Where a robot joint turns, a rubber band on one link has to seal against the end face of the next link's housing without dragging on it. This part goes between the two. A spigot of Ø91.95 mm enters its middle and ends 0.5 mm short of the housing. The housing's face is Ø102 or more outside, and the lip beneath the band ends 1.0 mm short of that face, which is all the axial room there is. The band sits on the lip, at Ø99, and pushes axially with a light spring force from there outward. The joint swings both ways at up to 175°/s, and no grease may be used because customers' drinks pass below. 2,000 a year.

Rubber on metal would stick and wear, so the sliding is left to a dry, slippery ring. At a radius of 50 mm, 175°/s is only 0.15 m/s, which PTFE bears without grease under a light push.

The ring is 0.8 mm thick. That leaves 0.2 mm to the lip, so the band alone presses it and the links never clamp it. The bore is Ø92.3, about 0.2 mm clear of the spigot all round, which is enough to centre it. The outside is Ø101.6, just inside the barrel, so its edge doesn't catch a cloth, while the band still has the ring's outer 1.3 mm, from Ø99 outward, to push on.

A flat ring of even thickness needs no mould: it is cut from sheet.

CAD program (CadQuery, mm):

```python
"""Large slide ring."""

import cadquery as cq

BAND_T = 1.5
LIP_T = 3.5
SLIDE_T = 0.8  # PTFE ring, which the band of a turning seam presses on the housing's face

d = 102  # barrel
r = d / 2
lip_r = r - BAND_T
socket_r = lip_r - LIP_T

# its rim is the bright line beside the band
slide = (
    cq.Workplane("XY")
    .circle((d - 0.4) / 2)
    .circle((2 * socket_r + 0.3) / 2)
    .extrude(SLIDE_T)
)

result = slide
```
